In each rear corner of a robot's bent sheet tray, the bends stop short and leave a small hole that lets spray in. Plug it. Two per robot, left and right mirrored, ten a year.

Datum: the corner where the inner faces of side wall and rear panel would meet, on the floor's upper face. The floor's flat part ends 2 mm short of each face, and its corner is cut off from 2 to 4 mm. The side wall stops 4 mm before the rear panel. Through that gap you reach the outer cover, whose inner face lies 2 mm outside the side wall's inner face. The cover's lower edge is 1 mm above the floor. From 4 mm before the side wall's inner face outward, the rear panel has no bend and starts 4 mm above the floor, so the hole opens to the rear too.

An upright foam strip seals the gap higher up. Its lower end is fixed 7.5 mm above the floor and must meet your part without a leak.

No load, only rain and hose spray. The cover comes off for service.

Soft closed-cell foam with an adhesive face suits this: it takes up the tolerance of the bends, keeps water out and lets the cover come off again. It is cut from 8 mm sheet.

The body is a square reaching 10.5 mm inward from both faces. That covers the hole and leaves over 6 mm of flat floor to stick to. It is cut 0.5 mm oversize against the side wall and the rear panel, so it sits pressed.

A tab fills the gap at the wall's end. It is 5 mm wide for a 4 mm gap and reaches 3.3 mm past the wall's inner face, so the cover squeezes it by 1.3 mm.

The 8 mm height lets it bear on the lowest 4 mm of the rear panel in the corner. It also puts its top 0.5 mm into the upright strip, which closes the joint between them. The outline is cut square through the sheet. For the other corner it is cut with the sheet turned over, so that the adhesive still faces the floor.

CAD program (CadQuery, mm):

```python
"""Corner pad, as it lies in the left rear corner: x points out through the side wall, y to the rear, z up.

x and y count from the robot's origin, z from the pad's mid-thickness; the brief's datum is at (188.5, 230.5, -4).
"""

import cadquery as cq

SHEET_T = 1.5
TRAY_T = 2
HALF_W = 192
REAR_Y = 234
WALL_X = HALF_W - SHEET_T
WALL_REAR = REAR_Y - SHEET_T
CORNER_SEAL_T = 4
CORNER_SQUEEZE = 1.3
CORNER_PAD_W, CORNER_PAD_T, EDGE_SQUEEZE = 11, 8, 0.5

wall = WALL_X - TRAY_T + EDGE_SQUEEZE
rear = WALL_REAR - TRAY_T + EDGE_SQUEEZE
skin = WALL_X + CORNER_SQUEEZE
wall_end = WALL_REAR - TRAY_T - CORNER_SEAL_T - EDGE_SQUEEZE

pad = (
    cq.Workplane("XY")
    .polyline([
        (wall - CORNER_PAD_W, rear),
        (wall - CORNER_PAD_W, rear - CORNER_PAD_W),
        (wall, rear - CORNER_PAD_W),
        (wall, wall_end),
        (skin, wall_end),
        (skin, rear),
    ])
    .close()
    .extrude(CORNER_PAD_T / 2, both=True)
)

result = pad
```
